- Foot and bumper under a quadcopter's motor. The craft stands on four; 3,000 of this hand are needed a year.
- Datum: motor axis at ground level, x outward along the arm, y anticlockwise from above, mm.
- The arm's end pad lies at z = 10 to 16. Its corners, mostly rounded by 1 to 6 mm: (-11, -8), (-8.3, -10.5), (0.4, -9.5), (5.8, -11.3), (9.3, -9.4), (10.9, -5), (9.3, -0.3), (14.8, 8.5), (12.2, 12), (6.7, 12.2), (-2, 9), (-8.4, 10.7), (-11, 8). The arm, 10.5 wide, leaves toward -x from (-11.5, ±5.25), where the inner corners are rounded by 2 mm.
- Four M3 × 12 cap screws on a 16 mm circle, at 45° to x, come from below through guard and arm into the motor's 4 mm foot.
- It may land on one foot with the whole 1.2 kg, on stone or in grass.
- Our printers can't run rubbery plastics.

A landing on one corner calls for something that gives and springs back, so the guard is TPU. As we can't print that, it is injection moulded.

A pocket follows the pad with 0.1 mm play and opens upward with 1° of draft. At the two corners where the arm leaves, it is rounded by 2 mm like the arm: with 1 mm the two would overlap by about 0.16 mm. The rim stops at z = 15.5, half a millimetre below the arm's top, so it can't lift the motor. The wall round the pad is about 1.5 mm and also covers the prong.

Below the pad the body tapers to a foot at 0.3 of the outline's size. A cored hole on the axis avoids a thick lump there.

The screw heads sit at z = 7 in 6.2 mm bores, so they end 4 mm above the ground, and the screws reach 3 mm into the motor. If they clamped through 3 mm of soft plastic alone, it would creep. Thread lock keeps them from turning but can't bring back the lost clamp, and a locked screw still feels tight at a check, so a motor could work loose in flight. So the four screw holes are 4.5 mm wide and take steel sleeves of 3.2 × 4.5 mm, 2.5 mm long, with a washer of 6 × 0.5 mm under each head. Sleeve and washer fill the 3 mm between arm and head, and the screw clamps metal on metal. The plastic seat lies at z = 7.4, so that the washer squeezes the guard by 0.1 mm and holds it too.

The part in FreeCAD (millimetres):

```python
"""Guard A. Its prong points anticlockwise of the arm: rear left and front right."""

import math
import FreeCAD as App
import Part
from FreeCAD import Vector

ARM_Z = 10
ARM_W = 10.5
PAD_BORE = 6
SLEEVE_D = 4.5  # steel sleeves 3.2 x 4.5, 2.5 long, carry the motor screws' clamp through the guard
PLATE_R = 2
PAD_OUTLINE = [(-11.5, -ARM_W / 2), (-11, -8), (-8.3, -10.5), (0.4, -9.5, 6), (5.8, -11.3), (9.3, -9.4), (10.9, -5), (9.3, -0.3, 3), (14.8, 8.5, 1), (12.2, 12, 1),
               (6.7, 12.2, 4), (-2, 9, 6), (-8.4, 10.7), (-11, 8), (-11.5, ARM_W / 2)]
GUARD_OUTLINE = [(-12.9, -8.8), (-8.8, -12.2), (0.3, -11.2), (6.1, -13), (10.6, -10.5), (12.6, -5), (11.1, -0.5), (16.8, 8.5), (13, 13.7), (6.5, 13.9), (-2.1, 10.7), (-8.9, 12.4), (-12.9, 8.8)]
GUARD_RIM_Z, GUARD_BELT_Z, GUARD_SEAT_Z = 15.5, 8.5, 7.4  # a 0.5 washer on the screw head at 7 squeezes the seat by 0.1
FOOT_SCALE, FOOT_CENTRE = 0.3, (2, 0.3)
GUARD_PLAY = 0.1
HEAD_BORE = 6.2
DRAFT = 1
MOTOR_PCD = 16  # 16 x 16 motor pattern: four M3 on a 16 mm circle


def both(*points):
    """Each place at x and at -x."""
    return [(side * x, y) for x, y in points for side in (1, -1)]


def square(pitch, y=0):
    return both((pitch / 2, y - pitch / 2), (pitch / 2, y + pitch / 2))


def outline(points, radius=0, z=0):
    """A polygon with rounded corners; a point's third number is its own radius."""
    corners = [[p + Vector(0, 0, z) for p in corner] for corner in rounded_corners(points, radius)]
    edges = []
    for k, corner in enumerate(corners):
        if len(corner) == 3:
            edges.append(Part.Arc(*corner).toShape())
        edges.append(Part.LineSegment(corner[-1], corners[(k + 1) % len(corners)][0]).toShape())
    return Part.Wire(edges)


def rounded_corners(points, radius):
    """Start, middle and end of each corner's arc, or the corner itself where it stays sharp."""
    corners = []
    for k, point in enumerate(points):
        at, r = Vector(*point[:2]), point[2] if len(point) > 2 else radius
        back, on = Vector(*points[k - 1][:2]) - at, Vector(*points[(k + 1) % len(points)][:2]) - at
        a, b = Vector(back).normalize(), Vector(on).normalize()
        half = a.getAngle(b) / 2
        reach = r and min(r / math.tan(half), 0.9 * back.Length, 0.9 * on.Length)
        if reach > 0.01:
            middle = at + (a + b).normalize() * (reach * (1 - math.sin(half)) / math.cos(half))
            corners.append([at + a * reach, middle, at + b * reach])
        else:
            corners.append([at])
    return corners


def inset(points, distance):
    """The corners of an anticlockwise polygon, moved in by a distance."""
    moved = []
    for k, point in enumerate(points):
        at = Vector(*point[:2])
        a = (at - Vector(*points[k - 1][:2])).normalize()
        b = (Vector(*points[(k + 1) % len(points)][:2]) - at).normalize()
        shift = Vector(-a.y - b.y, a.x + b.x, 0) * (distance / (1 + a.dot(b)))
        moved.append((at.x + shift.x, at.y + shift.y, *point[2:]))
    return moved


def lean(depth, angle=DRAFT):
    return depth * math.tan(math.radians(angle))


MOTOR_SCREWS = square(MOTOR_PCD / math.sqrt(2))


def pocket(points, radius, z0, z1, angle=DRAFT):
    """A room of that outline at z0 that widens toward z1."""
    wide = inset(points, -lean(abs(z1 - z0), angle))
    return Part.makeLoft([outline(points, radius, z0), outline(wide, radius, z1)], True, True)


def head_bore(x, y, seat_z, depth):
    """A counterbore that opens downward."""
    return Part.makeCone(HEAD_BORE / 2 + lean(depth), HEAD_BORE / 2, depth, Vector(x, y, seat_z - depth))


def guard_pocket():
    pad = inset(PAD_OUTLINE, -GUARD_PLAY)
    mouth = ARM_W / 2 + GUARD_PLAY
    return pocket([(-16, -mouth, 0), (pad[0][0], -mouth), *pad[1:-1], (pad[-1][0], mouth), (-16, mouth, 0)], PLATE_R, ARM_Z, GUARD_RIM_Z + 1)


def guard_core_hole():
    """Cores out the foot under the motor's shaft."""
    depth = ARM_Z - 2
    return Part.makeCone(PAD_BORE / 2 - 1, PAD_BORE / 2, depth, Vector(0, 0, ARM_Z + 1 - depth))


foot = [(FOOT_CENTRE[0] + FOOT_SCALE * x, FOOT_CENTRE[1] + FOOT_SCALE * y) for x, y in GUARD_OUTLINE]
belt = outline(GUARD_OUTLINE, PLATE_R, GUARD_BELT_Z)
rim = outline(inset(GUARD_OUTLINE, lean(GUARD_RIM_Z - GUARD_BELT_Z)), PLATE_R, GUARD_RIM_Z)
part = Part.makeLoft([outline(foot, PLATE_R * FOOT_SCALE), belt, rim], True, True)
part = part.cut(guard_pocket())
part = part.cut(guard_core_hole())
for x, y in MOTOR_SCREWS:
    part = part.cut(head_bore(x, y, GUARD_SEAT_Z, GUARD_SEAT_Z))
for x, y in MOTOR_SCREWS:
    part = part.cut(Part.makeCylinder(SLEEVE_D / 2, ARM_Z, Vector(x, y, 0)))

result = part
Part.show(result)
```
